Please design the coupling that joins a dental syringe's barrel to its rear cap and houses a sliding sleeve's end. Measure from its front face, rearward.

- The barrel enters 4 mm: an M12 x 0.5 male thread over the first 3, then a plain end 11.3 mm across, bored 9.5. Its end face must seat.
- From 4 to 10.3 a sleeve's lip, 10.2 mm across, slides to and fro. It must not escape rearward.
- The cap's M10 x 0.5 spigot enters from the rear and ends at 10.3. It reaches 3.7 mm in, and an 11 mm land beside it locks on your rear face at 1 Nm.
- A finger plate swivels on that same rear face.

Fingers lie alongside, so stay within 18 mm across. It is screwed to the barrel by hand. Tension is 86 N. Expect alkaline washing and 134 °C steam; 10,000 a year.

Everything inside is a row of steps on one axis, so I turn the piece from 303 bar. From the front come the M12 thread, a run-out bored 11.5 mm, and a shoulder at 4 mm where the bore drops to 10.5 mm. The barrel's end seats on that shoulder.

The 10.5 mm chamber gives the sleeve's lip 0.15 mm a side. The M10 thread behind it is smaller than the lip, so the sleeve can't leave that way. The length is 14 mm, which puts the spigot's end at 10.3.

Outside, two 15 mm rims carry a straight knurl for tightening by hand. Between them a smooth curve falls to a 13 mm waist that a round-nosed tool can follow. The thinnest wall, near the front shoulder, is about 1.1 mm. At 86 N it sees about 2 MPa.

CAD program (CadQuery, mm):

```python
"""Grip."""

import cadquery as cq

EDGE = 0.2  # edge break
PITCH = 0.5
SINK = 0.1
KNURL_DEPTH, KNURL_W = 0.2, 0.4  # grooves of the straight knurls
PLUG_D = 10
TAIL_D, TAIL_L = 12, 4  # M12 x 0.5 into the grip; its 4.5 turns bear more than the tube's wall
PILOT_L = 1
GRIP_D, WAIST_D, GRIP_L, RIM_L, GRIP_TEETH = 15, 13, 14, 1.8, 60
CHAMBER_D, CHAMBER_TO = 10.5, 10.5  # the grip's bore, in which the sleeve's lip travels
SPIGOT_D = PLUG_D
TAIL_THREAD_L = TAIL_L - PILOT_L


def knurl(d, teeth, z, length):
    """The grooves of a straight knurl on diameter d, from z upward."""
    groove = (
        cq.Workplane("XY", origin=(0, 0, z))
        .polyline([(-KNURL_DEPTH, 0), (KNURL_DEPTH, -KNURL_W), (KNURL_DEPTH, KNURL_W)])
        .close()
        .extrude(length)
        .val()
    )
    return cq.Workplane("XY").polarArray(d / 2, 0, 360, teeth).eachpoint(lambda loc: groove.moved(loc))


r = GRIP_D / 2
grip = (
    cq.Workplane("XZ")
    .moveTo(r, RIM_L)
    .lineTo(r, 0)
    .lineTo(0, 0)
    .lineTo(0, GRIP_L)
    .lineTo(r, GRIP_L)
    .lineTo(r, GRIP_L - RIM_L)
    .threePointArc((WAIST_D / 2, GRIP_L / 2), (r, RIM_L))
    .close()
    .revolve(360, (0, 0), (0, 1))
    .cut(cq.Workplane("XY").circle(TAIL_D / 2).extrude(TAIL_THREAD_L))
    .cut(cq.Workplane("XY").circle((TAIL_D - PITCH) / 2).extrude(TAIL_L))
    .cut(cq.Workplane("XY").circle(CHAMBER_D / 2).extrude(CHAMBER_TO))
    .cut(cq.Workplane("XY").circle(SPIGOT_D / 2).extrude(GRIP_L))
)
grip = grip.faces("<Z").edges("%CIRCLE").chamfer(EDGE)
grip = grip.faces(">Z").edges(cq.selectors.RadiusNthSelector(-1)).chamfer(EDGE)
grip = grip.faces(">Z").edges(cq.selectors.RadiusNthSelector(0)).chamfer(SINK)
grip = grip.cut(knurl(GRIP_D, GRIP_TEETH, 0, GRIP_L))

result = grip
```
